Staff must be able to unscrew a transformer's dial thermometer with the tank full, so its probe needs a dry well in the hottest oil, just under the cover. The cover is 12 thick with a 23 hole for the well, and the next part below is 226 under the cover's lower face; the thermometer has an M20 x 1.5 thread 14 long, and from the same seat a probe of 10 diameter reaches down 145. The oil is at up to 100 C and 35 kPa, the top stands in the rain, and the yearly need is 200.

The well must be closed at the bottom and tight at the cover. It is turned in one piece from S235 bar, so its only joint is the weld between head and cover.

The shank is 22 across and reaches 140 below the cover's top. A 14 bore leaves 2 round the probe and a 4 wall. The probe's tip hangs 145 - 26 = 119 below the cover's top, 11 short of the bore's floor, so the thermometer always seats on its own shoulder.

The head is 34 across, which covers the 23 hole and gives the weld a seat. Its height of 26 comes from the thread: 17 are tapped for the thermometer's 14, and the 18.5 core hole runs 22 deep. It thus ends 3 above the cover. In the shank it would leave a wall of only 1.75.

The outside is painted, with the thread masked.

CAD program (build123d, mm):

```python
"""Thermometer pocket. A blind well in the top oil; z = 0 lies on the cover"""

from math import radians, tan
from build123d import *

PITCH = {5: 0.8, 6: 1, 8: 1.25, 10: 1.5, 12: 1.75, 16: 2, 20: 2.5}
EDGE, DRILL_ANGLE = 1, 140  # chamfer of turned pieces; point of the drills
PORT_THREAD = 20
PORT_PITCH = 1.5
POCKET_D = 22
POCKET_DEPTH = 140
POCKET_BORE = 14
POCKET_FLOOR = 10
POCKET_HEAD_D, POCKET_HEAD, POCKET_THREAD_L = 34, 26, 17


def tap_drill(d, pitch=None):
    return round(d - (pitch or PITCH[d]), 1)


def drilled_depth(d, thread_depth, pitch=None):
    return round(thread_depth + 3 * (pitch or PITCH[d]))


def turned(*profile):
    """A body of revolution about z from corners (r, z) or (r, z, fillet)."""
    with BuildPart() as part:
        with BuildSketch(Plane.XZ) as section:
            Polygon(*[p[:2] for p in profile], align=None)
            for r, z, radius in (p for p in profile if len(p) == 3):
                fillet(section.vertices().sort_by_distance((r, z, 0))[0], radius)
        revolve(axis=Axis.Z)
    return part.part


def drilled_hole(d, depth):
    """What a drill takes out under z = 0."""
    return turned((0, 0), (0, -depth - d / 2 / tan(radians(DRILL_ANGLE / 2))), (d / 2, -depth), (d / 2, 0))


def tapped_hole(d, depth, pitch=None):
    """A blind thread under z = 0, with its countersink and the core hole beyond it."""
    with BuildPart() as part:
        add(turned((0, 0), (0, -depth), (d / 2, -depth), (d / 2, -EDGE / 2), ((d + EDGE) / 2, 0)))
        add(drilled_hole(tap_drill(d, pitch), drilled_depth(d, depth, pitch)))
    return part.part


r, head = POCKET_D / 2, POCKET_HEAD_D / 2
with BuildPart() as part:
    add(turned((0, -POCKET_DEPTH), (r - EDGE, -POCKET_DEPTH), (r, EDGE - POCKET_DEPTH), (r, 0), (head, 0), (head, POCKET_HEAD - EDGE),
               (head - EDGE, POCKET_HEAD), (0, POCKET_HEAD)))
    with Locations((0, 0, POCKET_HEAD)):
        add(tapped_hole(PORT_THREAD, POCKET_THREAD_L, PORT_PITCH), mode=Mode.SUBTRACT)
        add(drilled_hole(POCKET_BORE, POCKET_HEAD + POCKET_DEPTH - POCKET_FLOOR), mode=Mode.SUBTRACT)

result = part.part
```
